- A round black ornament on each side of a toy's remote control, a small echo of the robot's ears. It does not move.
- Datum: the ornament's axis; h = 0 is its inner seat, counted outward.
- The handset's two shells meet on a plane through this axis and close round the piece. Together they leave a 16.2 mm round opening, and behind it a groove 18.6 mm across that ends at h 1.45.
- Ribs inside the shells stand at h -0.15.
- The handset's side surface lies at about h 5 on the axis. The piece should show above it but stay under h 10.
- A child may pull at it with 67 N; it must not come out as a small part.
- Needed: 400,000 a year, with no extra work at the assembly bench.

No extra work at the bench means no glue and no screw, so the shells have to trap the piece. It gets a flange 18.4 mm across and 1.4 mm thick, which drops into the groove of one shell and is caught when the other closes. The flange is 1.1 mm wider all round than the opening, so the ear cannot be drawn out while the shells are shut, and the ribs keep it from being pushed in.

Outside, a 16 mm disc steps down to a small central button that ends at h 7.3, a little over 2 mm above the handset's side. That leaves little to grip.

It is moulded in black ABS and hollow from behind, with walls of 1.3 to 1.6 mm, so the face does not sink. Every step narrows outward, and the mould opens along the axis. The gate is on the flange, where the shells cover its mark.

The model, in OpenSCAD:

```openscad
/* Handset ear. */

$fn = 96;

EAR_FLANGE = 1.4;
HANDSET_EAR = [[8, 1.4], [7.9, 4.3], [6.8, 5.2], [4, 5.7], [3.6, 7], [0, 7.3]];

r = HANDSET_EAR[0][0];
wall = 1.3;
rounding = 0.6;
inside = [
    [0, HANDSET_EAR[5][1] - wall],
    [HANDSET_EAR[4][0] - wall, HANDSET_EAR[4][1] - wall],
    [HANDSET_EAR[3][0] - wall, HANDSET_EAR[3][1] - wall],
    [HANDSET_EAR[1][0] - wall, HANDSET_EAR[2][1] - wall - 0.3],
    [r - wall, 0]
];

function heading(a, b) = atan2(b[1] - a[1], b[0] - a[0]);

// Arc that rounds the corner b of a counterclockwise outline a, b, c
function fillet(a, b, c, radius, steps = 12) =
    let (
        into = heading(a, b),
        out = heading(b, c),
        leg = radius * tan((out - into) / 2),
        centre = b - leg * [cos(into), sin(into)] + radius * [-sin(into), cos(into)]
    )
    [for (i = [0:steps])
        let (t = into - 90 + (out - into) * i / steps)
        centre + radius * [cos(t), sin(t)]];

module section() {
    p = HANDSET_EAR;
    polygon(concat(
        inside,
        [[r + 1.2, 0], [r + 1.2, EAR_FLANGE], p[0]],
        fillet(p[0], p[1], p[2], rounding),
        fillet(p[1], p[2], p[3], rounding),
        [p[3]],
        fillet(p[3], p[4], p[5], rounding),
        [p[5]]
    ));
}

rotate_extrude() section();
```
